The tube of a UAV's nose leg steers and springs at once; 60 a year, in dust and rain. Measured up from its mouth, it turns in two bushes, 16.2 mm bore and 12 long, centred at 50 and 128 mm, and pushes up with 320 N on the lower one's 22 mm flange at 42; a steering arm clamps it from 136 to 146. A 12 mm rod slides inside, in a bush that needs a 14 mm seat 12 deep, with a 12.4 mm guide ring on its head. A 4 mm cross pin in the rod travels from 64 to 89 and passes 4 N m, and an 11.4 mm spring presses on a plug from 244 to 256, held by an M4 screw in front. In a hard landing the rod presses aft on its bush, 5 mm above the mouth, with 590 N.

The rod bends the tube most at the lower bush: 590 N x 45 mm = 27 N m. With 15.95 mm outside and a 12.5 mm bore, that is 107 MPa, which 7075-T6 bears four times over.

It is turned from bar, 256 mm long, and bored from both ends. The bore clears spring and guide ring. Around the 14 mm bush seat the outside grows to 17 mm, which keeps a 1.5 mm wall. Above that a 20 x 3 mm collar carries the 320 N into the lower bush's flange.

The pin runs in two slots 4.05 mm wide, milled through the left and right flanks. There they lie near the neutral axis of the fore-and-aft bending and cost little strength. Their ends also limit the stroke to 25 mm.

Hard anodising, 25 µm thick, gives the bushes and the pin a surface that lasts without grease.

The part in CadQuery (millimetres):

```python
"""Leg tube. z runs up the leg and x forward; the mouth, from which the brief measures, lies at z = -150."""

import cadquery as cq

RUN = 0.05  # play: taken off the tube's outside, added to the pin's slots
LEG_D = 16
STROKE = 25
LEG_Z = (-150, 106)
PIN_Z = -86
PIN_D = 4
LEG_BORE, LEG_FOOT, ROD_BUSH = 12.5, 17, (14, 12, 20, 1)  # the tube's bore and its outside below the collar; bush: seat, length, flange, wall
BLOCK_Z = (-100, -22)
BLOCK_T = 12
BUSH = (19, 22, 2)
LEG_COLLAR = (20, 3)
PLUG_L = 12

COLLAR_TOP = BLOCK_Z[0] - BLOCK_T / 2 - BUSH[2]
PLUG_SCREW_Z = LEG_Z[1] - PLUG_L / 2
PIN_SLOT = (PIN_Z, PIN_Z + STROKE, PIN_D + RUN)


def leg_tube_profile():
    """From the mouth up the outside, and down the bore to the bush's seat."""
    r, foot, (low, high), (collar, thick) = (LEG_D - RUN) / 2, LEG_FOOT / 2, LEG_Z, LEG_COLLAR
    seat, length = ROD_BUSH[0] / 2, ROD_BUSH[1]
    outside = [(seat + 0.5, low), (foot - 0.3, low), (foot, low + 0.3), (foot, COLLAR_TOP - thick), (collar / 2, COLLAR_TOP - thick), (collar / 2, COLLAR_TOP), (r, COLLAR_TOP), (r, high - 0.5), (r - 0.5, high)]
    return outside + [(LEG_BORE / 2, high), (LEG_BORE / 2, low + length), (seat, low + length), (seat, low + 0.5)]


low, high, width = PIN_SLOT
slot = (
    cq.Workplane("XZ", origin=(0, 0, (low + high) / 2))
    .slot2D(high - low + width, width, 90)
    .extrude(10, both=True)
)
screw_hole = cq.Workplane("YZ", origin=(LEG_D / 2 - 4, 0, PLUG_SCREW_Z)).circle(4.2 / 2).extrude(8)

result = (
    cq.Workplane("XZ")
    .polyline(leg_tube_profile())
    .close()
    .revolve(360, (0, 0, 0), (0, 1, 0))
    .cut(slot)
    .cut(screw_hole)
)
```
